A tracked robot's body is open at the top, and this cover closes it and serves as the load deck. The opening is 212 mm wide and 454 mm long, in a welded rim 252 mm wide whose flat ends reach 20.5 mm beyond the opening. Sixteen M3 nuts sit in the rim: measured from the opening's centre, four at each end at 240 mm, spread evenly over 232 mm, and four along each side at 48 and 144 mm either way, 116 mm out. Welding may leave them a few tenths off. The customer's equipment, 11.3 kg or 111 N, stands on the cover and may bear on a small patch in mid-width. Owners take it off by hand to reach the batteries. 60 a year.

A flat deck is the most useful surface for unknown equipment, so this is a plain laser-cut plate of 5052 aluminium without bends.

I size it as if a strip 100 mm wide carried everything between the screw rows: 111 N x 232 / 4 = 6.4 N m, which at 3 mm thickness gives 43 MPa and a sag of about 2 mm. That is well inside the alloy's strength, and the real plate shares the load more widely.

It measures 248 x 494 mm. That covers the rim by 20 mm at the ends and stops 2 mm inside the body's sides, so no edge stands out to catch. The corners have a 4 mm radius.

The holes are 4 mm for M3 screws. The extra play takes up what welding does to the nut positions. Because people handle the lid at every battery change, the outer edge is broken by 0.3 mm on both faces.

The part in CadQuery (millimetres):

```python
"""Lid. Its underside lies on the rim at z = 0; y = 0 is over the front axle, so the opening's centre is at x = 0, y = 237."""

import cadquery as cq

WHEELBASE = 474  # from the front axle to the rear one
EDGE_BREAK = 0.3
SHEET = 3
LID_W = 248
LID_OVER = 10
LID_R = 4
LID_SCREW_X, LID_SCREW_Y, LID_ACROSS, LID_ALONG = 116, 3, 4, 6
SIDES = (1, -1)  # left, right
MID_Y = WHEELBASE / 2
LID_ROWS = [(WHEELBASE + 2 * LID_SCREW_Y) * k / (LID_ALONG - 1) - LID_SCREW_Y for k in range(LID_ALONG)]
LID_END_SCREWS = [(LID_SCREW_X * (2 * k / (LID_ACROSS - 1) - 1), y) for y in (LID_ROWS[0], LID_ROWS[-1]) for k in range(LID_ACROSS)]
LID_SIDE_Y = LID_ROWS[1:-1]
LID_SCREWS = LID_END_SCREWS + [(side * LID_SCREW_X, y) for side in SIDES for y in LID_SIDE_Y]

lid = (
    cq.Workplane("XY")
    .box(LID_W, WHEELBASE + 2 * LID_OVER, SHEET, centered=(True, True, False))
    .edges("|Z")
    .fillet(LID_R)
    .faces("|Z")
    .edges()
    .chamfer(EDGE_BREAK)
    .translate((0, MID_Y, 0))
)

screw_holes = cq.Workplane("XY").pushPoints(LID_SCREWS).circle(4 / 2).extrude(SHEET)  # wide for M3: the rim is welded

result = lid.cut(screw_holes)
```
